A bowl that catches used engine oil sits on a ball valve. The spigot connects the two and carries the bowl. Heights are from the underside of the bowl's floor.

- Bowl: 1 mm steel floor with a 30.2 mm hole.
- Doubler on top of the floor: 3 mm steel plate with a 30.3 mm hole.
- Valve: G3/4 female thread, 13 mm deep, with a 19 mm bore. Its end face is 36 mm across and lies 20 mm below the datum.

Oil at up to 80 °C runs through and must not leak outside. The passage shouldn't be narrower than the valve. Filters and tools put 150 N on the bowl, at worst 208 mm off centre, which is 31 N m. A sideways push of 115 N on the rim, 188 mm up, can come on top. The bowl is unscrewed for repairs. 3,000 a year.

Bending of 53 N m in a 1 mm floor calls for a solid root, welded to floor and doubler. S235 bar welds well and turns well enough, so the spigot is turned from it.

- **Top:** a pilot, 30 mm across and 4 mm high, centres bowl and doubler and ends flush with the doubler, so it adds no rim for the oil to climb.
- **Middle:** a body 38 mm across and 20 mm high gives the floor a 4 mm ledge all round and covers the valve's end face.
- **Bottom:** a G3/4 thread, 12 mm long with its relief, fits the valve's 13 mm. It is parallel and doesn't seal by itself, so it is set in a locking sealant that withstands oil at 80 °C, of medium strength so that the bowl can still be unscrewed.

The bore is 19 mm throughout, like the valve's. The relief under the shoulder is 3 mm wide and 23.8 mm across; it lets the shoulder seat fully on the valve. It is also the weakest section. The push acts 211 mm above it and adds 24 N m, so it sees 55,500 / 786 = 71 MPa.

CAD program (CadQuery, mm):

```python
"""Spigot. G3/4 below; the pilot rises from z = 0 through the bowl's floor and the doubler."""

import cadquery as cq

G34 = (26.441, 1.814)
VALVE_BORE = 19
SPIGOT_D, SPIGOT_H, SPIGOT_THREAD, SPIGOT_PILOT = 38, 20, 12, 30
SPIGOT_RELIEF, SPIGOT_RELIEF_D = 3, 23.8
BOWL_T = 1
DOUBLER_T = 3


def turned(points):
    """A solid about z from the corners (diameter, z) of its half section."""
    return (
        cq.Workplane("XZ")
        .polyline([(d / 2, z) for d, z in points])
        .close()
        .revolve(360, (0, 0, 0), (0, 1, 0))
    )


SPIGOT_TIP, SPIGOT_TOP = -SPIGOT_H - SPIGOT_THREAD, BOWL_T + DOUBLER_T
SPIGOT_OUTSIDE = [(G34[0] - 3, SPIGOT_TIP), (G34[0], SPIGOT_TIP + 1.5), (G34[0], -SPIGOT_H), (SPIGOT_D - 2, -SPIGOT_H), (SPIGOT_D, 1 - SPIGOT_H), (SPIGOT_D, 0)]

relief = (
    cq.Workplane("XY", origin=(0, 0, -SPIGOT_H - SPIGOT_RELIEF))
    .circle(SPIGOT_D / 2)
    .circle(SPIGOT_RELIEF_D / 2)
    .extrude(SPIGOT_RELIEF)
)

spigot = turned([(VALVE_BORE, SPIGOT_TIP), *SPIGOT_OUTSIDE, (SPIGOT_PILOT, 0), (SPIGOT_PILOT, SPIGOT_TOP), (VALVE_BORE, SPIGOT_TOP)]).cut(relief)

result = spigot
```
